- Clear, height-adjustable half of a chisel guard, through which the user watches the cut.
- Datum: chisel axis x = y = 0; z = 0 at the chisel's points, user at +x.
- It slides on the outside of a fixed clear shield: a U open to the rear, 39.2 mm outside radius about the axis, with straight sides running back.
- Two M4 screws stand out of that shield's sides at x −8, z 15, each with a 9 mm washer and a wing nut.
- In its top position the lower edge is at z = 0. It must go at least 30 mm lower.
- The guard's carrier leaves no room above z 62.
- Chips, dust and knocks from hands. Yearly need: 3,000.

Clear view and resistance to knocks point to polycarbonate. A constant section lets me bend it from 1.5 mm sheet, with the slots cut while it is flat.

The inside radius is 39.25 mm, so it follows the fixed shield with 0.05 mm to spare. The sides run straight back to x −33 and leave the rear open. At 61.5 mm high it stays under the carrier.

Each side has an upright slot, 4.5 mm wide and 38 mm long overall. In the top position the M4 screw sits at the slot's lower end, so the shield can only go down, by 34 mm. The 9 mm washers bridge the slots and let the wing nuts clamp at any height. The rear lower corners are rounded to 6 mm, where a hand or the work would catch them.

The part in FreeCAD (millimetres):

```python
"""Outer shield."""

import FreeCAD as App
import Part
from FreeCAD import Vector

GUARD_R = 42
CARRIER_T = 3
SHIELD_T = 1.5
SHIELD_BACK = 33
SHIELD_CORNER = 6
SHIELD_FOOT = -89
OUTER_H = 61.5
INNER_R = GUARD_R - CARRIER_T - SHIELD_T + 0.2
OUTER_R = INNER_R + SHIELD_T + 0.05
SHIELD_SCREW_X = -8
WING_Z = -74
SHIELD_SLOT = 4.5
SHIELD_TRAVEL = 34


def horseshoe(r, t, back):
    """A U that opens to the rear: inside radius r, t thick."""
    ro = r + t
    return Part.Face(Part.Wire([
        Part.makeLine(Vector(-back, -ro, 0), Vector(0, -ro, 0)),
        Part.Arc(Vector(0, -ro, 0), Vector(ro, 0, 0), Vector(0, ro, 0)).toShape(),
        Part.makeLine(Vector(0, ro, 0), Vector(-back, ro, 0)),
        Part.makeLine(Vector(-back, ro, 0), Vector(-back, r, 0)),
        Part.makeLine(Vector(-back, r, 0), Vector(0, r, 0)),
        Part.Arc(Vector(0, r, 0), Vector(r, 0, 0), Vector(0, -r, 0)).toShape(),
        Part.makeLine(Vector(0, -r, 0), Vector(-back, -r, 0)),
        Part.makeLine(Vector(-back, -r, 0), Vector(-back, -ro, 0)),
    ]))


def shield(r, height):
    body = horseshoe(r, SHIELD_T, SHIELD_BACK).extrude(Vector(0, 0, height))
    corners = [
        e for e in body.Edges
        if abs(e.CenterOfMass.x + SHIELD_BACK) < 1e-4 and abs(e.CenterOfMass.z) < 1e-4
    ]
    return body.makeFillet(SHIELD_CORNER, corners)


def slot(x, z, length, width, reach):
    """An upright slot centred on x, z that runs from -reach to reach in y."""
    r = width / 2
    h = length / 2 - r
    y = -reach
    profile = Part.Wire([
        Part.makeLine(Vector(x - r, y, z - h), Vector(x - r, y, z + h)),
        Part.Arc(
            Vector(x - r, y, z + h), Vector(x, y, z + h + r), Vector(x + r, y, z + h)
        ).toShape(),
        Part.makeLine(Vector(x + r, y, z + h), Vector(x + r, y, z - h)),
        Part.Arc(
            Vector(x + r, y, z - h), Vector(x, y, z - h - r), Vector(x - r, y, z - h)
        ).toShape(),
    ])
    return Part.Face(profile).extrude(Vector(0, 2 * reach, 0))


slots = slot(
    SHIELD_SCREW_X,
    WING_Z - SHIELD_FOOT + SHIELD_TRAVEL / 2,
    SHIELD_TRAVEL + 4,
    SHIELD_SLOT,
    GUARD_R + 1,
)

outer = shield(OUTER_R, OUTER_H).cut(slots)

result = outer
Part.show(result)
```
